Two sheet floors, 1.5 mm thick, in a truck tool box need stiffening from front to back, and one part should serve both, 6,000 a year. Each floor has upturned or downturned edges with inner faces 398.9 mm apart and a 1.5 mm inside bend radius; taking the floor's middle as datum, the bottom has a pair of stiffeners on its upper side at 230 mm left and right, where M10 bolts with 20 mm washers pass 150 mm ahead and behind, and the upper floor has a pair on its underside at 115 mm, sharing a load of 400 N. Drawers run past both, which leaves 33 mm of height.

A channel laid with its web on the floor gives a flat seat for the washers and two upright ribs. I fold it from laser-cut 1.52 mm DC01 and spot weld it on.

It is 40 mm wide, which leaves about 34 mm flat inside for a 20 mm washer and a socket. The flanges are 20 mm high, well inside the 33 mm. The length of 395.9 mm stops where the floor's bends begin, so the web lies flat.

Under the upper floor each channel takes 200 N. As a beam from front to back it sees 200 x 396 / 8 = 9,900 N·mm, and with a section modulus near 310 mm³ that is about 32 MPa, with no help counted from the floor. The two 11 mm bolt holes stay in all copies, so that there is only one part to make.

The model, in CadQuery:

```python
"""Floor channel. Stiffens both floors; on the bottom it takes the washers of the mounting bolts.

The origin is the middle of the web's face that lies on the floor, not the floor's middle.
The flanges point up, as on the bottom; under the upper floor the channel is turned over.
"""

import cadquery as cq

T, BEND_R = 1.52, 1.5  # 16 gauge, and its inside radius
BEND = T + BEND_R
DEPTH = 405
BOLT_HOLE, BOLT_PITCH = 11, (460, 300)  # M10 mounting bolts, reached with the drawers unclipped
CHANNEL_W = 40
CHANNEL_H = 20
SIDES = (-1, 1)

width = DEPTH - 2 * (T + BEND)

inside = (
    cq.Workplane("XY", origin=(0, 0, T))
    .box(CHANNEL_W - 2 * T, width, CHANNEL_H, centered=(True, True, False))
    .faces("<Z").edges("|Y").fillet(BEND_R)
)

channel = (
    cq.Workplane("XY")
    .box(CHANNEL_W, width, CHANNEL_H, centered=(True, True, False))
    .faces("<Z").edges("|Y").fillet(BEND)
    .cut(inside)
    .faces("<Z").workplane(origin=(0, 0, 0))
    .pushPoints([(0, s * BOLT_PITCH[1] / 2) for s in SIDES])
    .hole(BOLT_HOLE)
)

result = channel
```
